A wave spring, 6.5 mm inside and 8.5 mm outside, preloads a small motor bearing with 8 to 16 N and needs a flat, hard seat, because its crests touch at only a few points. The seat goes round a 5.992 mm shaft, directly on the bearing's inner ring, whose flat face spans 6.6 to 8.7 mm in diameter; the fixed shield begins at 9 mm and must never be touched, since shaft, ring and spring turn together at up to 10,124 rpm. Up to 0.3 mm of axial room is available, in damp outdoor air, for 5,000 motors a year.

A flat washer does the job, and the spring's point contacts decide its material: hard stainless 301, which resists both denting and damp.

It is 0.2 mm thick, within the 0.3 mm available. The bearing's face backs it over most of its width, so it barely bends.

The 6.1 mm hole slips over the shaft with about 0.05 mm of clearance all round. The outside is 8.6 mm: wider than the spring, but narrower than the inner ring. Even pushed fully to one side, it stays about 0.15 mm from the shield.

A compound die cuts hole and outline in one stroke, which keeps them concentric and the part flat. Tumbling then removes burrs that would tilt it on the bearing.

The model, in FreeCAD:

```python
"""Shim."""

import FreeCAD as App
import Part
from FreeCAD import Vector

SHIM_T, SHIM_BORE, SHIM_D = 0.2, 6.1, 8.6

shim = Part.makeCylinder(SHIM_D / 2, SHIM_T)
shim = shim.cut(Part.makeCylinder(SHIM_BORE / 2, SHIM_T))

result = shim
Part.show(result)
```
